- Carries the free-turning leg of a servo's swinging bracket. It transmits no drive torque.
- Datum: z = 0 on the outer face of a bearing bush's 10 mm flange, where this part begins.
- The bush is acetal, 8.1 mm outside, and reaches to z = 1.35. It must stay fixed in this part.
- A retaining screw with a 7.4 mm washer stands on the axis between z = 1.65 and 3.25. It is fitted and removed from outside, with this part in place.
- The bracket leg lies at z = 3.65, with four M2.5 screws on a 14 mm circle, a 20 mm wide end and an 8 mm centre hole.
- Radial load: up to 44 N.
- Dry rooms, low mass; 10,000 a year.

One straight 8 mm bore does two jobs: it grips the 8.1 mm bush and lets the 7.4 mm washer pass from outside. The screw head ends 0.4 mm below the bracket's face, so nothing fouls the leg.

The load is small, so thread depth sets the rim. At 2.5 mm thick it gives each M2.5 screw about five turns in 6061-T6. The rim is 20 mm across, to match the bracket's end, and leaves 1.75 mm outside the screw holes.

The rim needs only a short hub to reach the bush's flange. It is 11 mm across, which gives a 1.5 mm wall round the press fit and keeps clear of the screw holes. A 0.3 mm chamfer at its mouth starts the bush straight.

The part is round, so it is turned and bored from bar, drilled and tapped, then tumbled and anodised.

CAD program (FreeCAD, mm):

```python
"""Idler horn."""

import FreeCAD as App
import Part
from FreeCAD import Vector
from math import cos, radians, sin

CASE_H = 40
BOTTOM = -CASE_H / 2
BOSS_H = 1
LEAD_IN = 0.3
HORN_D, HORN_T, HORN_PCD = 20, 2.5, 14
IDLER_HUB_D = 11
IDLER_BORE = 8
HORN_EDGE, HORN_BACK_EDGE = 0.2, 0.4
IDLER_FLANGE_T = 0.85
IDLER_FLOAT = 0.3
SHEET = 2
LONG_SPAN = 55.6
HORN_FACE = LONG_SPAN / 2 - SHEET
on_circle = lambda d, angles, x=0: [(x + d / 2 * cos(radians(a)), d / 2 * sin(radians(a))) for a in angles]
HORN_SCREWS = on_circle(HORN_PCD, (0, 90, 180, 270))


def section(*points):
    """Half a section of a round piece, from (diameter, height) points."""
    corners = [Vector(d / 2, 0, z) for d, z in points]
    return Part.Face(Part.makePolygon(corners + corners[:1]))


IDLER_FLANGE_Z = BOTTOM - BOSS_H - IDLER_FLOAT
IDLER_H = HORN_FACE + IDLER_FLANGE_Z - IDLER_FLANGE_T


def horn_outline(hub_d, height):
    """From the hub's end (z = 0) to the face that the bracket lies on."""
    back = height - HORN_T
    return [(hub_d - 2 * HORN_EDGE, 0), (hub_d, HORN_EDGE), (hub_d, back), (HORN_D - 2 * HORN_BACK_EDGE, back), (HORN_D, back + HORN_BACK_EDGE),
            (HORN_D, height - HORN_EDGE), (HORN_D - 2 * HORN_EDGE, height)]


horn = section((IDLER_BORE, LEAD_IN), (IDLER_BORE + 2 * LEAD_IN, 0), *horn_outline(IDLER_HUB_D, IDLER_H), (IDLER_BORE, IDLER_H))
horn = horn.revolve(Vector(0, 0, 0), Vector(0, 0, 1), 360)
for x, y in HORN_SCREWS:
    horn = horn.cut(Part.makeCylinder(2.5 / 2, IDLER_H + 1, Vector(x, y, 0)))  # M2.5

result = horn
Part.show(result)
```
